- One of two toothed discs in a sprocket that drives a model-tank track; this one is nearer the motor.
- Datum: wheel axis and the disc's outboard face, mm.
- Track: 10.4 pitch, round knuckles of 2 radius on the pins, 21 pins to a turn at 34.9 radius. Its windows are 3.2 wide, centred 0.95 inboard of the datum face.
- The second disc starts 18 outboard, on three M3-threaded pillars, 16 off the axis at 120°. Both rows of teeth must agree within 0.3.
- Hub: 14 diameter with two flats 12 apart. The hub clamps the second disc, so this one must not be forced along the axis.
- Load: 0.93 N m at stall, 46 N radial knocks.
- Grit and damp grass are normal.
- 2,000 a year; no press tools.

A flat toothed profile needs no press tool if a laser cuts it, so the disc is 1.9 mm 5052-H32 sheet. In a 3.2 mm window that leaves 0.65 mm on each side.

The 21 teeth have seats of 2.3 mm radius for the 2 mm knuckles and reach 37 mm, 2.1 mm past the pins. Seven teeth fall to each of three spokes, so the disc fits the pillars in any of three positions with its teeth in phase.

The pillar holes are drilled to 3.1 mm. M3 screws measure 2.87 to 2.98 mm over the thread, so the play, over two discs, can let the rows differ by 0.23 × 34.9 / 16 = 0.50 mm, which misses the 0.3 allowed. The pillar screws must therefore be tightened on a jig: a plate, open in the middle for the hub and screws, with three 4.5 mm pins fixed square in it that pass through the seats of both discs, one beside each spoke. In seats 4.6 mm across, with flanks that open at 36° a side, the pins let the rows differ by 0.1 / cos 36° = 0.12 mm; pins that lean by 0.1 mm from disc to disc make it 0.22 mm, within the 0.3. Loose rods won't do, as they lean with the discs. The centre hole, 14.15 mm with flats 12.15 mm apart, carries torque but slides along the hub.

Three windows save mass. They leave spokes 7.5 mm wide at the narrowest and a 5.9 mm rim under the tooth seats.

The model, in CadQuery:

```python
"""Inner sprocket disc. z = 0 is its inboard face and z points outboard, so the brief's datum face lies at z = DISC_T."""

import math
import cadquery as cq

PITCH = 10.4
KNUCKLE_R = 2
TEETH = 21  # seven to a spoke, so two discs are in phase on any of their three pillars
PITCH_R = PITCH / 2 / math.sin(math.pi / TEETH)
WHEEL_R = PITCH_R - KNUCKLE_R  # the rims and the tooth gaps carry the knuckles
TOOTH_TIP_R = 37
TOOTH_TIP_W = 3
SEAT_R = 2.3
DISC_T = 1.9  # the stock gauge nearest to 2 mm
SPOKES = 3
SPOKE_WINDOW_IN, SPOKE_WINDOW_OUT, SPOKE_WINDOW_W, SPOKE_WINDOW_R = 13, 27, 33, 2
PILLAR_CIRCLE_R = 16
PILLAR_HOLE_D = 3.1  # jig-drilled close to the screws; pins in the seats clock the two rows of teeth while these are tightened
TOOTH_ANGLE = 360 / TEETH
HUB_NECK_D, HUB_NECK_AF, HUB_DISC_PLAY = 14, 12, 0.15  # two flats key the inner disc


def polar(r, degrees):
    return r * math.cos(math.radians(degrees)), r * math.sin(math.radians(degrees))


def tooth_points():
    """The tooth on +x, from the seat below it to the seat above it: seat bottom, flank foot, tip corner, and back."""
    half = TOOTH_ANGLE / 2
    seat = cq.Vector(*polar(WHEEL_R + SEAT_R, half))
    tip = cq.Vector(TOOTH_TIP_R, TOOTH_TIP_W / 2)
    reach = tip - seat
    foot = seat + cq.Vector(*polar(SEAT_R, math.degrees(math.atan2(reach.y, reach.x) - math.acos(SEAT_R / reach.Length))))
    upper = [(tip.x, tip.y), (foot.x, foot.y), polar(WHEEL_R, half)]
    return [(x, -y) for x, y in upper[::-1]] + upper


def toothed_outline():
    def turn(point, teeth):
        x, y = point
        return polar(math.hypot(x, y), math.degrees(math.atan2(y, x)) + teeth * TOOTH_ANGLE)

    _, low_foot, low_tip, tip, foot, bottom = tooth_points()
    outline = cq.Workplane("XY").moveTo(*low_foot)
    for k in range(TEETH):
        for p in (low_tip, tip, foot):
            outline = outline.lineTo(*turn(p, k))
        outline = outline.threePointArc(turn(bottom, k), turn(low_foot, k + 1))
    return outline.close()


def spoke_window():
    """The window that lies opposite the spoke on +x."""
    half = SPOKE_WINDOW_W / 2
    corner_x = -math.sqrt(SPOKE_WINDOW_OUT**2 - half**2)
    return (
        cq.Workplane("XY")
        .moveTo(corner_x, -half)
        .lineTo(-SPOKE_WINDOW_IN, -half)
        .lineTo(-SPOKE_WINDOW_IN, half)
        .lineTo(corner_x, half)
        .threePointArc((-SPOKE_WINDOW_OUT, 0), (corner_x, -half))
        .close()
        .extrude(DISC_T)
        .edges("|Z")
        .fillet(SPOKE_WINDOW_R)
    )


bore = HUB_NECK_D + HUB_DISC_PLAY
flats = HUB_NECK_AF + HUB_DISC_PLAY
flat_end = math.sqrt(bore**2 - flats**2) / 2

disc = (
    toothed_outline()
    .extrude(DISC_T)
    .faces(">Z")
    .workplane(origin=(0, 0, 0))
    .polarArray(PILLAR_CIRCLE_R, 0, 360, SPOKES)
    .hole(PILLAR_HOLE_D)
)

window = spoke_window()
for k in range(SPOKES):
    disc = disc.cut(window.rotate((0, 0, 0), (0, 0, 1), k * 360 / SPOKES))

hub_bore = (
    cq.Workplane("XY")
    .moveTo(flats / 2, -flat_end)
    .lineTo(flats / 2, flat_end)
    .threePointArc((0, bore / 2), (-flats / 2, flat_end))
    .lineTo(-flats / 2, -flat_end)
    .threePointArc((0, -bore / 2), (flats / 2, -flat_end))
    .close()
    .extrude(DISC_T)
)

result = disc.cut(hub_bore)
```
